A bench vise's moving jaw rides on this slide, which also covers the clamping screw. Distances run back from its front end, heights up from its underside.

- Tunnel: 40.3 mm wide, 35.3 high, with 0.3 mm of play wanted each way. Shut, its rear end lies 128 mm back; the jaw travels 110 mm forward and the slide should still fill the tunnel.
- Fixed nut inside the slide: 22 mm wide, 25 high, standing on the surface that the slide runs on.
- Screw: axis at 14, ending 211 mm back when shut; to be covered from filings.
- Jaw: stands on top, from 1 mm ahead of the front end to 37 mm back. Its tongue, 23.7 mm wide, comes down through the top and reaches 18 mm back, with 2.5 mm corner chamfers. The joint is permanent.
- Bending: 650 N m.
- 4,000 a year.

The nut has to stand inside while the top stays covered, so the section is a channel, open below. I saw it from S355, which welds well, and mill the guide faces to 40 x 35 mm.

Walls and roof are 8 mm thick. That leaves 24 x 27 mm inside, or 1 mm each side of the nut and 2 mm over it. The section modulus is about 3,820 mm³, so 650 N m gives 170 MPa, about half the yield.

The length is 236 mm: at full travel the rear end is 126 mm behind the shut front position, 2 mm short of the tunnel's end. Each side is relieved by 1.2 mm between two guide strips, so only the strips need to be true.

The notch for the tongue is 18 mm long and 24 wide, with 2.5 mm corners, which take a 5 mm cutter. Corners of 4 mm would foul the tongue: its chamfers are only 2.5 mm, so it would stop 0.4 mm short of its place. Weld bevels 6 mm deep run 28 mm forward from the jaw's heel, and 5 mm bevels break the front ends of the walls.

The model, in FreeCAD:

```python
"""Slide."""

import FreeCAD as App
import Part
from FreeCAD import Vector

LEDGE_X = 4
SLIDE_W, SLIDE_H, SLIDE_L, SLIDE_X = 40, 35, 236, 41  # SLIDE_X, LEDGE_X, FRONT_X and WALL_X count from where the jaws meet; the slide's front end and the welds there lie behind the jaw's front face
RELIEF_DEPTH, RELIEF_R, RELIEF_W, RELIEF_H = 1.2, 3, 23, 16
CHANNEL_W = 24
CHANNEL_H = 27
SIDE_BEVEL, BEVEL_L, BEVEL_R, END_BEVEL = 6, 28, 7, 5  # weld grooves under the jaw and at the front, drawn unfilled
FRONT_X = 42
TONGUE_T = 19
NOTCH_R = 2.5  # no more than the chamfers on the jaw's tongue, or it won't seat
WALL_X = FRONT_X - TONGUE_T
NOTCH_L, BEVEL_X, BEVEL_Y = SLIDE_X - WALL_X, LEDGE_X - SLIDE_X + BEVEL_L / 2, SLIDE_W / 2 - SIDE_BEVEL + BEVEL_R


def edges_along(shape, axis):
    return [e for e in shape.Edges if abs(e.tangentAt(e.FirstParameter).dot(axis)) > 0.999]


X, Z = Vector(1, 0, 0), Vector(0, 0, 1)

slide = Part.makeBox(SLIDE_L, SLIDE_W, SLIDE_H, Vector(-SLIDE_L, -SLIDE_W / 2, 0))
slide = slide.cut(Part.makeBox(SLIDE_L, CHANNEL_W, 2 * CHANNEL_H, Vector(-SLIDE_L, -CHANNEL_W / 2, -CHANNEL_H)))
for side in (-1, 1):
    relief = Part.makeBox(
        SLIDE_L, SLIDE_W, RELIEF_W,
        Vector(-SLIDE_L, side * (SLIDE_W - RELIEF_DEPTH) - SLIDE_W / 2, RELIEF_H - RELIEF_W / 2),
    )
    relief = relief.makeFillet(RELIEF_R, edges_along(relief, X))
    slide = slide.cut(relief)  # leaves two guide strips a side

# notch for the jaw's tongue, with a weld bevel on the end of each wall
notch = Part.makeBox(2 * NOTCH_L, CHANNEL_W, SLIDE_H, Vector(-NOTCH_L, -CHANNEL_W / 2, 0))
notch = notch.makeFillet(NOTCH_R, edges_along(notch, Z))
c = CHANNEL_W / 2 + END_BEVEL
diamond = Part.makePolygon([Vector(c, 0, 0), Vector(0, c, 0), Vector(-c, 0, 0), Vector(0, -c, 0), Vector(c, 0, 0)])
end_bevels = Part.Face(diamond).extrude(Vector(0, 0, SLIDE_H))
slide = slide.cut(notch).cut(end_bevels)

# weld bevels from the jaw's heel forward
bottom_r = BEVEL_R - SIDE_BEVEL
bottom_z = SLIDE_H - SIDE_BEVEL
for side in (-1, 1):
    y = side * BEVEL_Y
    back = BEVEL_X - BEVEL_L / 2
    front = BEVEL_X + BEVEL_L / 2
    profile = Part.makePolygon([
        Vector(back, y - bottom_r, bottom_z),
        Vector(back, y + bottom_r, bottom_z),
        Vector(back, y + BEVEL_R, SLIDE_H),
        Vector(back, y - BEVEL_R, SLIDE_H),
        Vector(back, y - bottom_r, bottom_z),
    ])
    side_bevel = Part.Face(profile).extrude(Vector(BEVEL_L, 0, 0))
    ends = []
    for x, angle in ((back, 90), (front, -90)):
        base = Vector(x, y, bottom_z)
        end = Part.makeCone(bottom_r, BEVEL_R, SIDE_BEVEL, base, Z, 180)
        end.rotate(base, Z, angle)
        ends.append(end)
    slide = slide.cut(side_bevel.multiFuse(ends).removeSplitter())

result = slide.removeSplitter()
Part.show(result)
```
